In the drive of a small floor robot, this vertical shaft carries torque from a gearbox down to a bevel gear, at 97 rpm and with up to 120 N·mm when the motor stalls. Heights are from the floor, in mm. The bevel gear has a 2.92 bore, its lower face at 19.6 and the top of its hub at 24.4, just under a roof at 24.6; a swivelling neck above that has a bore of at least 4.7. The gearbox bears the shaft in a 4.7 bore from 36 to 38.4 and in a 3.2 bore from 46 to 49. Between them sits the output gear, bore 2.92, from 38.6 to 45.8. Both gears are acetal, and must stay at their heights without adjustment. Yearly need: 200,000.

Two gears have to sit at fixed heights, so the shaft sets them itself: a 4.5 mm middle from 24.4 to 38.6 ends in a shoulder for each gear. The ends are 3 mm, 0.08 over the gears' bores, for a press fit. The upper one runs on to 49.5 and turns in the top bearing with 0.2 mm of play, as the middle does in the lower.

Smooth ends aren't enough. Once the acetal has crept, to a pressure of about 15 MPa, a smooth lower end with a friction of 0.1 holds only 0.1 × 15 × π × 3² × 4.8 / 2 = 102 N·mm of the 120. So the shaft has a fine straight knurl, rolled on after heading, with 18 grooves 0.15 deep and 3.0 over the crests, from 19.6 to 24.4 and from 38.6 to 45.8; above that it stays smooth for the bearing. The acetal reaches 0.04 into the grooves, so at stall their sides press on it with 120 / (1.5 × 18 × 0.04 × 4.8) = 23 MPa at the lower end, about a third of its yield stress.

At stall the ends see 16 × 120 / (π × 2.7³) = 31 MPa in shear at the knurl's roots, which soft steel carries easily. C10C can be cold headed from wire, and 200,000 a year suits that better than turning two steps on each piece. Nickel plating keeps rust out of the greased bores. Both ends have a 0.3 mm chamfer to start the gears. The shaft is 29.9 mm long.

CAD program (build123d, mm):

```python
"""Upright shaft. Its lower end is at z = 0, which is 19.6 above the floor.
Each step in PINS is (diameter, length, knurled)."""

from build123d import *

END_PLAY = 0.2
HUB_LONG = 9
SHAFT_D, STUB_D, DRIVE_TRACK = 4.5, 3, 35.6  # axle and upright shaft, and their knurled ends
REAR_PIN_D = 2.7
REAR_PIN_LONG = 23
WELL_TOP_Z = 33
CARRIER_ROOF_Z = 24.6
FACE = 3
WORM_Z = 42
PIN_D, JOURNAL_D, UPRIGHT_LOW_Z = 2, 3, 19.6
CASE_TOP_Z = 46
OUTPUT_SEAT_Z = 38.4
LAY_SEAT_Z = 35.9
LID_BOSS_Z = 50
BELT = 1.5
BELT_Z = 53


def outline(*corners):
    """A polygon of (x, y) corners; a third figure rounds that corner."""
    with BuildSketch() as sketch:
        with BuildLine():
            Polyline([c[:2] for c in corners], close=True)
        make_face()
        for corner in corners:
            if len(corner) > 2:
                fillet(sketch.vertices().sort_by_distance(corner[:2])[0], corner[2])
    return sketch.face()


TOP_GEAR_END_Z = BELT_Z + BELT / 2 + 1.1
WHEEL_LOW_Z, WHEEL_HUB_Z = LAY_SEAT_Z + END_PLAY, WORM_Z + FACE / 2 + 0.4
OUTPUT_WEB_Z, TOP_HUB_Z, IDLER_LOW_Z = OUTPUT_SEAT_Z + END_PLAY, LID_BOSS_Z + END_PLAY, 44
LAYSHAFT_Z, BEVEL_HUB_Z, AXLE_LONG, AXLE_COLLAR, PINION_NOSE = WELL_TOP_Z + 0.1, CARRIER_ROOF_Z - END_PLAY, 44, 1.5, 1
BEVEL_PINION_BACK = 9.6
SHOULDER_Y = (DRIVE_TRACK - HUB_LONG) / 2
PINS = {"Layshaft": [(PIN_D, WHEEL_LOW_Z - LAYSHAFT_Z, False), (PIN_D, WHEEL_HUB_Z - WHEEL_LOW_Z, True), (JOURNAL_D, TOP_HUB_Z - WHEEL_HUB_Z, False),
                     (PIN_D, TOP_GEAR_END_Z - TOP_HUB_Z, True)],
        "Upright shaft": [(STUB_D, BEVEL_HUB_Z - UPRIGHT_LOW_Z, True), (SHAFT_D, OUTPUT_WEB_Z - BEVEL_HUB_Z, False),
                          (STUB_D, CASE_TOP_Z - END_PLAY - OUTPUT_WEB_Z, True), (STUB_D, 3.7, False)],
        "Axle": [(STUB_D, AXLE_LONG / 2 - SHOULDER_Y, True), (SHAFT_D, SHOULDER_Y + PINION_NOSE - AXLE_COLLAR, False), (SHAFT_D + 2, AXLE_COLLAR, False),
                 (SHAFT_D, BEVEL_PINION_BACK - PINION_NOSE, True), (SHAFT_D, SHOULDER_Y - BEVEL_PINION_BACK, False), (STUB_D, AXLE_LONG / 2 - SHOULDER_Y, True)],
        "Rear wheel pin": [(REAR_PIN_D, REAR_PIN_LONG, False)],
        "Idler pin": [(PIN_D, LID_BOSS_Z - IDLER_LOW_Z, True), (PIN_D, TOP_GEAR_END_Z + END_PLAY - LID_BOSS_Z, False), (2 * PIN_D, 0.8, False)]}
PIN_CHAMFER = 0.3
KNURL_GROOVES, KNURL_DEEP = 18, 0.15


def pin_section(steps):
    """The half section of a stepped pin, with a chamfer at each end."""
    r, z = steps[0][0] / 2, 0
    corners = [(0, 0), (r - PIN_CHAMFER, 0), (r, PIN_CHAMFER)]
    for d, long, _ in steps:
        if d / 2 != r:
            corners += [(r, z), (d / 2, z)]
        r, z = d / 2, round(z + long, 3)
    return [*corners, (r, z - PIN_CHAMFER), (r - PIN_CHAMFER, z), (0, z)]


name = "Upright shaft"

with BuildPart() as pin:
    revolve(Plane.XZ * outline(*pin_section(PINS[name])), Axis.Z)
    # Straight knurls, cut as V grooves, so that the crests keep the step's diameter
    z, side = 0, KNURL_DEEP + 0.05
    for d, long, knurled in PINS[name]:
        if knurled:
            with BuildSketch(Plane.XY.offset(z)):
                with PolarLocations(d / 2 - KNURL_DEEP, KNURL_GROOVES):
                    Polygon((0, 0), (side, -side), (side, side), align=None)
            extrude(amount=long, mode=Mode.SUBTRACT)
        z += long

result = pin.part
```
